The exhaust cover of an oil-sealed vacuum pump slips over a square iron collar. Between them we need a seal that keeps oil mist in; the pressure is close to atmospheric, and the temperature at most 80 °C.

Both parts share one centre. The collar's top is flat, 208 mm square outside with 12 mm corner radii, round a 168 mm square opening. The cover has a groove facing down onto it: 208.4 mm square outside with 10 mm corner radii, 8 mm wide and 1.7 mm deep. The cover must come to rest metal on metal. Only the cones of eight M6 screws in its sides draw it down, so the seal may not resist them strongly.

Fitters lay it in place by hand. Order quantity: 400 a year.

The groove's depth fixes the squeeze, so thickness is the first choice. Rubber 2 mm thick in a 1.7 mm groove is pressed by 15%. That is modest, because the cover is drawn down only by the cones of its side screws.

Rubber changes shape but hardly any volume, so the band must be narrower than its groove. At 5.5 mm wide its section is 5.5 x 2 = 11 mm², against 8 x 1.7 = 13.6 mm² in the groove. It spreads to about 6.5 mm, and the cover still seats. A band of the full 8 mm would need 16 mm² and hold the cover off the collar.

The outside is 206 mm square, which keeps the free band 1 mm inside the collar's edge, and the corners follow the groove's 10 mm radius. The collar's 12 mm would be too large for the groove: it would give the band inner corners of 6.5 mm, where the groove's inner wall has 2 mm, and the two would overlap there by 0.03 mm, against 1.3 mm of play along the sides. A band laid slightly off centre would be caught under the cover and hold it off the collar. With outer corners of 10 mm the inner ones have 4.5 mm, which gives 0.8 mm of play there and keeps the free band 0.6 mm inside the collar's corners.

NBR withstands the oil mist. The gasket has one thickness and no other features, so it is die cut from sheet.

The part in build123d (millimetres):

```python
"""Exhaust gasket."""

from build123d import *

HOOD_GASKET_CORNER = 10  # as the groove's, so that the band's inner corners clear its inner wall
HOOD_GASKET_SQUARE, HOOD_GASKET_W, HOOD_GASKET_T = 206, 5.5, 2
CUT = Mode.SUBTRACT


def square_band(side, corner, width):
    with BuildSketch() as band:
        RectangleRounded(side, side, corner)
        RectangleRounded(side - 2 * width, side - 2 * width, corner - width, mode=CUT)
    return band.sketch


with BuildPart() as gasket:
    extrude(square_band(HOOD_GASKET_SQUARE, HOOD_GASKET_CORNER, HOOD_GASKET_W), HOOD_GASKET_T)

result = gasket.part
```
